A case has a front that slides straight up and must stay where the user leaves it. A sprung bolt on the moving front engages a fixed part on the left post; that fixed part is wanted here.

Heights count from the fixed front rail's top, on which the part may stand; distances count from the post's inner face.
- Bolt: 5 mm thick, 8 mm high, flat underneath, sprung towards the post with 2 to 3 N. Its tip is at the underside; from there its end slopes back, by 4 mm at the top. Its underside is 15 mm up when the front is shut.
- The bolt's tip rides 7 mm from the post and can reach in to 5 mm.
- The bolt runs from 0.15 to 5.15 mm behind the front's back face. The wooden post's inner face continues 10 mm behind that face.
- Hold the front at steps of 10 mm or less, up to a rise of at least 280 mm. Let it rise freely.
- Leave the last 25 mm or more of closing free, so that a finger can leave the bolt.
- Load on the bolt: 114 N downward.
- 200 needed a year.

The front's weight and a careless push, 114 N in all, should go down into the rail and not hang on screws in wood. So the rack is a bar 360 mm long that stands on the rail, and two countersunk wood screws only hold it to the post. Their heads lie flush, since the bolt's tip slides over the lower one.

It is brass plate, 8 mm thick, laser cut with all its teeth and then polished. The bar is 7 mm wide to meet the bolt's tip, with 5 mm left behind the notches.

Each notch is 2 mm deep. Its floor is square, so the flat-bottomed bolt locks on it. Above that a slope of 2 mm in 5.5 mm, about 20°, pushes the bolt back as the front rises. The bolt overlaps the rack by about 4 mm, so the floor sees 114 / (2 x 4.15) = 14 MPa.

Fifty notches at 6 mm hold the front from 30 to 324 mm. Below the first the face is plain.

The part in CadQuery (millimetres):

```python
"""Rack.

Y points up, from the shut bolt's underside, 15 mm above the rail.
X points away from the post, from the toothed face, 7 mm off the post.
Z points forward, from the middle of the bar's thickness, 5 mm behind the front's back face.
"""

import cadquery as cq

M2, M2_5, M3, M4, M6 = 2, 2.5, 3, 4, 6
CLEAR = {M2: 2.4, M2_5: 2.7, M3: 3.4, M4: 4.5, M6: 6.6}
FITTING_SCREW = 2.5
PLAY = 0.5
RACK_W = 7
RACK_T = 8
RACK_TOP = 345
RACK_SCREWS = (15, 338)
TOOTH_H, TOOTH_PITCH, FIRST_TOOTH, TEETH = 2, 6, 30, 50
CATCH_Z = 15
STAYS = [FIRST_TOOTH + n * TOOTH_PITCH for n in range(TEETH)]

notches = cq.Workplane("XY")
for rise in STAYS:
    notches = notches.polyline(
        [(0, rise), (0, rise + TOOTH_PITCH - PLAY), (-TOOTH_H, rise)]
    ).close()
notches = notches.extrude(RACK_T, both=True)

result = (
    cq.Workplane("XY", origin=(-RACK_W, -CATCH_Z, 0))
    .box(RACK_W, CATCH_Z + RACK_TOP, RACK_T, centered=(False, False, True))
    .cut(notches)
    .copyWorkplane(cq.Workplane("YZ"))
    .pushPoints([(rise, 0) for rise in RACK_SCREWS])
    .cskHole(CLEAR[FITTING_SCREW], 2 * FITTING_SCREW, 90)
)
```
